- Two of these carry a finder above a telescope and keep the focusing collar in place between them.
- Datum: the telescope's axis. The lower tube is 19 mm in diameter; the finder, 21 mm, runs parallel 42 mm above.
- The lower tube has two grooves round it, 2.2 mm wide and 0.6 mm deep, 29.5 mm apart, one in the middle of each bracket.
- The collar and its washers need 23 mm between the brackets. The washers are 24 mm across and press with 8 N.
- Fingers must reach the 26 mm collar from both sides.
- Worst load: somebody lifts the 12.5 N product by the finder, sideways, on one bracket.
- It must come off with a screwdriver and leave no gap in the finish.
- In view, indoors. 1,600 a year.

Two rings joined by a slim post leave the collar open to the fingers. Milled from a block, the shape would lose about three quarters of the metal, so it is investment-cast in brass CC754S, then bored, drilled and tapped.

The width follows from the grooves and the collar: 29.5 − 23 = 6.5 mm. The rings are 24 and 26 mm outside, with bores of 19.2 and 21.25 mm that slide over the tubes. The lower ring gives the washer its full face, apart from a 0.4 mm rounding.

Each ring has one M2 hole from the side. The wall of about 2.4 mm holds six turns of thread. The lower screw's tip stands in the groove and takes the 8 N.

The post is 5.5 mm square with rounded corners. Lifting by the finder bends it with 12.5 N × 30 mm over 25 mm³, or 15 MPa.

CAD program (FreeCAD, mm):

```python
"""Bracket. Z is the telescope's axis, and X points up to the finder."""

import FreeCAD as App
import Part
from FreeCAD import Vector

TUBE_PLAY = 0.2
WIDE_PLAY = 0.25
M2 = 2
FOCUS_D = 19
FINDER_RISE = 42
FINDER_D = 21
BRACKET_W = 6.5
BRACKET_WALL = 2.5
POST_W = 5.5
POST_R = 1.2
BRACKET_RINGS = (0, FOCUS_D, TUBE_PLAY), (FINDER_RISE, FINDER_D, WIDE_PLAY)


def rod(x, d, half_length):
    return Part.makeCylinder(d / 2, 2 * half_length, Vector(x, 0, -half_length))


def cross_hole(d, at, depth):
    """A hole that starts at a point inside the piece and runs outward."""
    return Part.makeCylinder(d / 2, depth, at, Vector(0, 1, 0))


bracket = Part.makeBox(FINDER_RISE, POST_W, POST_W, Vector(0, -POST_W / 2, -POST_W / 2))
bracket = bracket.makeFillet(POST_R, [e for e in bracket.Edges if e.BoundBox.XLength > POST_W + 1])

for x, d, _ in BRACKET_RINGS:
    ring = rod(x, d + 2 * BRACKET_WALL, BRACKET_W / 2)
    ring = ring.makeFillet(0.4, [e for e in ring.Edges if isinstance(e.Curve, Part.Circle)])
    bracket = bracket.fuse(ring)

for x, d, play in BRACKET_RINGS:
    bracket = bracket.cut(rod(x, d + play, BRACKET_W))
    bracket = bracket.cut(cross_hole(M2, Vector(x, 0, 0), d))

result = bracket.removeSplitter()
Part.show(result)
```
